- Flat front of a camera tower on a store robot, 300 a year. Panes are bonded behind it.
- Datum: its lower edge and upright centreline.
- Room: 274 between the side walls; a floor 1 below; a cap 1,571 up, bonded to an ABS casing 1,174 high that floats on the frame.
- Posts with M5 threads, 85 to each side, at 30, 245, 465, 685, 905, 1,125, 1,345 and 1,537.
- Seven cameras 110 to the left, at 135 and every 220 above. They pivot 42 behind the panel's back. The lowest tilts 25° down and the highest 25° up.
- Seven light boards, 36 × 200, 110 to the right, at 105 and every 210 above.
- Three depth sensors, 30 × 100, 18 to the right, at 215, 875 and 1,315. Their lenses span 78.
- Indoors, with temperature swings of 15 K. The posts stand on an aluminium frame.

The panel is flat, long and full of windows. I rout it from 3 mm ABS sheet, which needs no mould. A 5 mm cutter passes every slot and corner, while a laser would melt the edges and give off hydrogen cyanide. It measures 273 × 1,570.5, so a narrow gap stays all round.

The camera windows are 28 × 44. For the two tilted cameras they move with the line of sight, by 42 × tan 25° = 19.6, down at the bottom and up at the top.

The light windows are 32 × 194. At a pitch of 210 that leaves bars of 16, which tie the narrow strip along the edge to the rest. The depth sensors look through 26 × 92, which leaves 7 beyond their lenses at each end.

Sixteen M5 screws hold the panel to the posts. Their slots are 5.5 wide and 7.5 high. The outermost screws are 754 from the middle, where over 15 K the ABS grows about 0.75 more than the aluminium, and the slots allow 1.25 each way. Tight heads would grip the sheet, so the screws are only nipped up, and a nylon patch on their threads keeps them there. At the panel's ends the growth is 0.79. The floor leaves 1, and the gap of 0.5 under the cap closes by only 0.2, because the cap's own casing lifts it by 0.6. So the panel can grow without bulging.

The part in CadQuery (millimetres):

```python
"""Tower face. It looks along +x, with its back at x = 234, its lower edge at z = 245 and its centreline at y = 0. Seen from outside, right is +y."""

import math
import cadquery as cq

ENDS = -1, 1
HEIGHT = 1830
WALL = 3  # formed covers
SEAM = 1  # gap between covers
RING_Z = 244
TOWER_X = 237
TOWER_HALF = 140
CAP_H = 14
CASING_TOP = HEIGHT - CAP_H
FACE_X = TOWER_X - WALL
FACE_Z = RING_Z + SEAM
FACE_SLOT = (5.5, 7.5, 2.7)
RAIL_Y = 85
SPINE_BOLT_ZS = (275, 490, 710, 930, 1150, 1370, 1590, 1782)
CAMERA_X = 192
CAMERA_Y = -110
CAMERA_TILT = 25
CAMERA_PITCH, LIGHT_PITCH = 220, 210
CAMERA_ROWS = [(380 + CAMERA_PITCH * k, {0: -CAMERA_TILT, 6: CAMERA_TILT}.get(k, 0)) for k in range(7)]
LIGHT_Y, LIGHT_ZS = CAMERA_Y + 220, [350 + LIGHT_PITCH * k for k in range(7)]
DEPTH_Y = 18
DEPTH_ZS = (460, 1120, 1560)
LIGHT_WINDOW = (32, 194, 6)
CAMERA_WINDOW = (28, 44, 10)
DEPTH_WINDOW = (26, 92, 8)


def tan(angle):
    return math.tan(math.radians(angle))


def windows(places, size, depth=6):
    """Cutters with rounded corners, at (y, z) places on the face."""
    width, height, radius = size
    cutter = cq.Workplane("XY").box(width, height, 2 * depth).edges("|Z").fillet(radius).val()
    return (
        cq.Workplane("YZ", origin=(FACE_X, 0, 0))
        .pushPoints(places)
        .eachpoint(lambda loc: cutter.moved(loc), useLocalCoordinates=True)
    )


SPINE_BOLTS = [(end * RAIL_Y, z) for end in ENDS for z in SPINE_BOLT_ZS]
DEPTH_SEATS = [(DEPTH_Y, z) for z in DEPTH_ZS]

face = (
    cq.Workplane("YZ", origin=(FACE_X, 0, FACE_Z))
    .box(
        2 * (TOWER_HALF - WALL) - SEAM,
        CASING_TOP - SEAM / 2 - FACE_Z,
        WALL,
        centered=(True, False, False),
    )
    .edges("|X")
    .fillet(1)
    .cut(windows([(LIGHT_Y, z) for z in LIGHT_ZS], LIGHT_WINDOW))
    .cut(windows([(CAMERA_Y, z + (FACE_X - CAMERA_X) * tan(tilt)) for z, tilt in CAMERA_ROWS], CAMERA_WINDOW))
    .cut(windows(DEPTH_SEATS, DEPTH_WINDOW))
    .cut(windows(SPINE_BOLTS, FACE_SLOT))
)

result = face
```
